Each deck-lift arm on our car carrier swings on one pin, and I'd like you to take it on. Measure outward from the inner face of the tower.

The pin passes an inner cheek, 0 to 12 mm, then the arm's hub with two bronze bushes of 45 mm bore, at 13 to 41 and 86 to 114, then the outer cheek and its boss, 115 to 139. Cheek and boss are bored 45.2. The welded stack can come out a couple of millimetres longer or shorter.

The lift cylinder can put 220 kN on the pin, shared by the bushes, while the arm swings slowly through up to 68 degrees. The bushes need grease, from outside the trailer. The lowered deck passes 16 mm inboard of the tower; outboard there are 40 mm before we near the legal width. Rain and salt. 360 a year.

Bending governs, not shear. Each bush passes on 110 kN, and the outer one sits 27 mm from the middle of its support, so the stress is 110,000 × 27 / 8,800 = 338 MPa. Across the grease hole it is about 360; shear is only 72. That calls for 42CrMo4, turned from bar, quenched and tempered, then zinc-plated.

The shank is 44.75 mm, so the clearance comes off the pin and the bores stay at standard size. Inboard is a flat head, 55 mm across and only 6 thick, which leaves 10 mm to the passing deck. Outboard a circlip holds it. The groove lies 2.9 mm beyond the nominal stack, and shim rings from 0 to 5 mm take up the welding scatter.

Grease enters at an M8 × 1 nipple in the outer end, runs down a 7 mm bore and leaves by a 4 mm cross hole 78 mm from the head. That is between the bushes, so one hole feeds both.

The part in CadQuery (millimetres):

```python
"""Pivot pin."""

import cadquery as cq

TOP_CHORD_W = 100
CHEEK_T = 12
TOWER_SHIM_T = 1.5
GAP = TOP_CHORD_W + 2 * TOWER_SHIM_T
BIG_PIN = 45
PIN_TAIL = 10
END_PLAY = 0.4
PIN_SHIM_T = 2.5  # shim rings under a circlip are picked, 0 to 5 thick, to take up the scatter of welded plates
CLIP_SEAT = PIN_SHIM_T + END_PLAY
PIN_PLAY, CIRCLIP = 0.25, (42.5, 1.75)  # DIN 471 groove and ring thickness
BOSS_T = 12

TOWER_W = GAP + 2 * CHEEK_T
grip, outlet = TOWER_W + BOSS_T, 78

# Head under z = 0, then the shank.
r, head, end = (BIG_PIN - PIN_PLAY) / 2, BIG_PIN / 2 + 5, grip + PIN_TAIL
pin = (
    cq.Workplane("XZ")
    .polyline([(0, -6), (head, -6), (head, 0), (r, 0), (r, end - 1.5), (r - 1.5, end), (0, end)])
    .close()
    .revolve(360, (0, 0), (0, 1))
)

ring_groove = (
    cq.Workplane("XY", origin=(0, 0, grip + CLIP_SEAT))
    .circle(BIG_PIN)
    .circle(CIRCLIP[0] / 2)
    .extrude(CIRCLIP[1] + 0.1)
)

# Drilled from its tail for an M8 x 1 grease nipple
floor = outlet - 7
bore = (
    cq.Workplane("XZ")
    .polyline([(0, floor - 2.1), (3.5, floor), (3.5, end - 10), (4, end - 10), (4, end), (0, end)])
    .close()
    .revolve(360, (0, 0), (0, 1))
)
cross_hole = cq.Workplane("YZ", origin=(0, 0, outlet)).circle(4 / 2).extrude(BIG_PIN, both=True)

result = pin.cut(ring_groove).cut(bore).cut(cross_hole)
```
